A robot fish is towed across a tank floor by a magnetic carriage underneath. This plate ties its two magnets to its stalk.

From the stalk's axis:
- Two disc magnets, 6 mm in diameter and 3 mm high, are glued underneath at 5.75 mm ahead and behind, with opposite poles down.
- A brass collar stands on top in the middle. Its spigot, 1.8 mm in diameter and 1.4 mm long, is soldered in and must not reach the magnets' side.

Loads: drag at 0.3 m/s tips the fish lengthwise with 0.18 mN·m, against about 30 mN of weight in water.

The plate stays in fresh water at 26 °C for up to 23 minutes at a time. 10 a year are needed.

Opposite poles side by side invite a steel plate: it closes the field between the magnets' upper faces and so strengthens their pull below. I use mild steel S235, 1.5 mm thick, laser cut, and painted after soldering because it would rust in the tank.

The length is 11.5 + 6 = 17.5 mm, so the magnets end flush with the plate. About 30 mN × 8.5 mm, measured to a magnet's rounded edge, then gives 0.26 mN·m against the 0.18 mN·m of drag, without counting the carriage's pull. The width of 6.5 mm leaves 0.25 mm beside each magnet, and the corners have a 1 mm radius.

The middle hole is 2 mm, which gives the spigot 0.1 mm all round for solder. The plate is 0.1 mm thicker than the spigot is long, so the underside stays clear.

The model, in FreeCAD:

```python
"""Base plate."""

import FreeCAD as App
import Part
from FreeCAD import Vector

PLATE_LENGTH, PLATE_WIDTH, PLATE_THICK, PLATE_CORNER = 17.5, 6.5, 1.5, 1
SPIGOT_HOLE = 2

plate = Part.makeBox(
    PLATE_LENGTH, PLATE_WIDTH, PLATE_THICK,
    Vector(-PLATE_LENGTH / 2, -PLATE_WIDTH / 2, 0),
)
corners = [e for e in plate.Edges if abs(e.CenterOfMass.z - PLATE_THICK / 2) < 1e-6
           and e.BoundBox.ZLength > PLATE_THICK / 2]
plate = plate.makeFillet(PLATE_CORNER, corners)
plate = plate.cut(Part.makeCylinder(SPIGOT_HOLE / 2, PLATE_THICK))

result = plate
Part.show(result)
```
